The front skirt of our indoor robot gets kicked. Design the bracket that takes a 500 N knock on the nose into the steel deck behind it.

The skirt's M4 screw ends in a spacer, which has an M4 stud 8 mm long at its rear. The spacer's rear face is my datum: on the centre line, 97 mm above the deck, facing a surface that leans forward 5.7 degrees as it rises. The deck is 8 mm thick and begins 7 mm behind the datum.

Keep clear of the following. Screw heads 14 mm across stand on the deck at 45 mm to each side, 26 mm back. Lidar studs stand at 48 mm to each side, 49 mm back. The lidar's plate begins 13 mm back, 82 to 86 mm above the deck. Its beam passes 122 mm above the deck. A sonar 48 mm wide sits on the skirt under the spacer, 61 to 81 mm above the deck; measured square to the skirt, its back ends 6 mm ahead of the datum.

One per robot, 20 a year.

With 500 N acting 97 mm up, the bend must carry 48.5 N m. An angle of 5 mm steel, 72 mm wide, has a section modulus of 300 mm³ there, so it sees about 160 MPa, and just under 200 across the foot's screw holes, below the 235 at which the steel yields. The width is nearly all that the screw heads leave: 2 mm remain on each side.

It is laser cut, bent once and powder coated. The leg leans forward 6 degrees to meet the spacer squarely, and so passes more than 6 mm ahead of the lidar's plate. It ends 105 mm up, under the beam. Its 5 mm take the M4 thread directly.

The foot is 55 mm long, with two M6 holes 32 mm behind the heel and 44 apart. A knock tips the bracket about the foot's rear edge, 23 mm behind the holes, which pulls each screw with about 1.1 kN.

The part in CadQuery (millimetres):

```python
"""Nose stay. It takes a knock on the nose into the front deck, by a spacer that reaches over the sonar: at 500 N, 160 MPa in the bend and just under 200 across the foot's holes.

The origin is the heel on the deck, with x forward and z up; the spacer's rear face meets the leg at x 10.2, z 97.
"""

from math import cos, radians, sin, tan
import cadquery as cq

SIDES = (1, -1)  # the robot's left (+x), then its right
CLEAR = {2.5: 2.9, 3: 3.4, 4: 4.5, 5: 5.5, 6: 6.6, 8: 9}  # ISO 273 medium
PLATE = 5
TAB_TIP = 8
NOSE_STAY_W, NOSE_FOOT, NOSE_HOLES = 72, 55, [(-32, s * 22) for s in SIDES]

height = 97  # of the spacer's stud over the deck
lean = radians(6)  # of the leg, forward
slope = tan(lean)
top = height + TAB_TIP
inner_heel = PLATE * slope - PLATE / cos(lean)

# A foot on the deck, and a leg that is tapped for the spacer's stud.
part = (
    cq.Workplane("XZ")
    .polyline([
        (-NOSE_FOOT, 0),
        (0, 0),
        (top * slope, top),
        (top * slope - PLATE * cos(lean), top + PLATE * sin(lean)),
        (inner_heel, PLATE),
        (-NOSE_FOOT, PLATE),
    ])
    .close()
    .extrude(NOSE_STAY_W / 2, both=True)
)

# The bend
part = part.edges("|Y").edges(cq.selectors.NearestToPointSelector((0, 0, 0))).fillet(2 * PLATE)
part = part.edges("|Y").edges(cq.selectors.NearestToPointSelector((inner_heel, 0, PLATE))).fillet(PLATE)

stud_hole = (
    cq.Workplane(cq.Plane(origin=(height * slope, 0, height), xDir=(0, 1, 0), normal=(1, 0, -slope)))
    .circle(4 / 2)
    .extrude(-(PLATE + 1))
)
foot_holes = cq.Workplane("XY").pushPoints(NOSE_HOLES).circle(CLEAR[6] / 2).extrude(PLATE + 1)

result = part.cut(stud_hole).cut(foot_holes)
```
